An NH3 fuse link slides down into its hinged carrier, and a latch must stop it sliding back. The carrier may be turned upside down once it is off the switch: 0.9 kg × 9.81 = 9 N.

Millimetres, switch shut: Y up from the link's middle, Z from the mounting plate.

- Lower grip lug: head Z 110–120, 3 to 4 thick. It slides down 13 and rests with its underside at Y −34.
- It latches by itself; a bare finger frees it from behind.
- Socket in the carrier: 10.3 wide, Y −67.9 to −65.3, open at Z 120.3, 9.3 deep.
- Groove in the carrier for a cross bar: 29.5 wide, Y −48.7 to −45.3, Z 119 to 122.5.
- A window lies in front, its inside at Z 125.9 at Y −26 and Z 126.7 at Y −14.
- The link's body ends at Y −37.5. A cover lies behind, at Z 91.
- The lug is live at up to 690 V when shut; indoors, 35 °C.
- Three per switch, 60,000 a year.

Lugs 3 and 4 mm thick end at different heights, so the tooth has two steps, at Y −30.8 and −29.8. Each leaves 0.2 mm of play. They lap the lug's head by 1.1 and 1.3 mm. A ramp above them lets the descending lug lift the tongue.

Tongue, spring and paddle are one injection moulding in PA6-GF30 V0, so there is no separate spring to fit and the finger touches only plastic. The stem is 2.4 mm thick and 8.4 mm long. The tooth sits about 32 mm from its middle, so a turn of 4.5° lifts it 2.5 mm, enough to free the lug. That strains the stem by 0.0785 × 1.2 / 8.4 = 1.1%.

The 20 mm wide paddle reaches back to Z 95, 4 mm short of the cover. It stands 17.5 mm below the link's body, which leaves room to push it upwards.

Two crush ribs, 0.2 mm tight, hold the root in its socket. The 3 mm cross bar lies in the carrier's groove with 0.2 mm to spare above and below. If the upturned link drags the tongue that far, the bar meets the groove's wall and spares the stem.

The part in OpenSCAD (millimetres):

```openscad
// Fuse latch. A tongue on a springy stem: its tooth drops behind the lower grip lug, and its paddle lifts it.

$fn = 96;

DRAFT = 0.55;
PLAY = 0.2;
BLADE_Z = 50;
LUG_IN = 31;
LUG_T = 3;
LUG_H = 10;
LUG_Z = BLADE_Z + 60;
LUG_THICKEST = 4;
SKIRT_Z = 95;
TOOTH_Y = [for (thick = [LUG_T, LUG_THICKEST]) thick + PLAY - LUG_IN - LUG_T];
BAR_Y = -47;
BAR_Z = 121.5;
BAR_D = 3;
BAR_X = 14;
LATCH_T = 2.4;
LATCH_TIP = -14;
LATCH_Z = BAR_Z - LATCH_T / 2;
PADDLE_X = 10;
PADDLE_Y = -57;
STEM_X = 5;
ROOT_Y = [-67.8, -65.4];
ROOT_H = 9;

back = LATCH_Z;
front = LATCH_Z + LATCH_T;
step = TOOTH_Y[0];
tooth = TOOTH_Y[1];
point = LUG_Z + LUG_H - 2.4;
eps = 0.01;

// An outline that is the same left and right.
function even(half) = concat(half, [for (i = [len(half) - 1 : -1 : 0]) [-half[i][0], half[i][1]]]);

// Extrudes a YZ profile to both sides of the middle.
module across(half) {
    rotate([90, 0, 90])
        linear_extrude(height = 2 * half, center = true)
            children();
}

// A bar that goes down from the back of the latch and narrows by the draft.
module drafted_bar(half, y0, y1, h) {
    inset = h * tan(DRAFT);
    translate([0, (y0 + y1) / 2, back])
        mirror([0, 0, 1])
            linear_extrude(height = h, scale = [1 - inset / half, 1 - 2 * inset / (y1 - y0)])
                square([2 * half, y1 - y0], center = true);
}

module crush_rib(x) {
    r = (LATCH_T + 0.4) / 2;
    translate([x, (ROOT_Y[0] + ROOT_Y[1]) / 2, back])
        mirror([0, 0, 1])
            cylinder(h = ROOT_H, r1 = r, r2 = r - ROOT_H * tan(DRAFT));
}

module blade() {
    translate([0, 0, back])
        linear_extrude(height = LATCH_T)
            difference() {
                polygon(even([
                    [6, LATCH_TIP], [6, -20], [8, -24], [8, -36],
                    [5.5, BAR_Y + 2], [5.5, BAR_Y], [PADDLE_X, BAR_Y],
                    [PADDLE_X, PADDLE_Y], [STEM_X, PADDLE_Y], [STEM_X, ROOT_Y[0]]
                ]));
                polygon(even([[6, step], [6, -36], [3.8, -43]]));
                translate([-(PADDLE_X - 2.5), PADDLE_Y + 2])
                    square([2 * (PADDLE_X - 2.5), BAR_Y - PADDLE_Y - 2]);
            }
}

difference() {
    union() {
        blade();
        across(BAR_X)
            translate([BAR_Y, BAR_Z])
                circle(d = BAR_D);
        // ramped tooth; its second step takes thick or low lugs
        across(5.5)
            polygon([
                [step, back + eps], [step, point + 1.3], [tooth, point + 1.3], [tooth, point],
                [tooth + 1, point], [tooth + 8, back], [tooth + 8, back + eps]
            ]);
        // release paddle
        drafted_bar(PADDLE_X, PADDLE_Y, PADDLE_Y + 2, back - SKIRT_Z);
        // root with crush ribs, 0.2 tight; the window shuts it in
        drafted_bar(STEM_X, ROOT_Y[0], ROOT_Y[1], ROOT_H);
        for (s = [-1, 1])
            crush_rib(s * STEM_X / 2);
    }
    // the lifted tip clears the window
    across(BAR_X)
        polygon([
            [LATCH_TIP - 12 - 10 * eps, front + eps],
            [LATCH_TIP + 10 * eps, front - 1.2 - eps],
            [LATCH_TIP + 10 * eps, front + eps]
        ]);
}
```
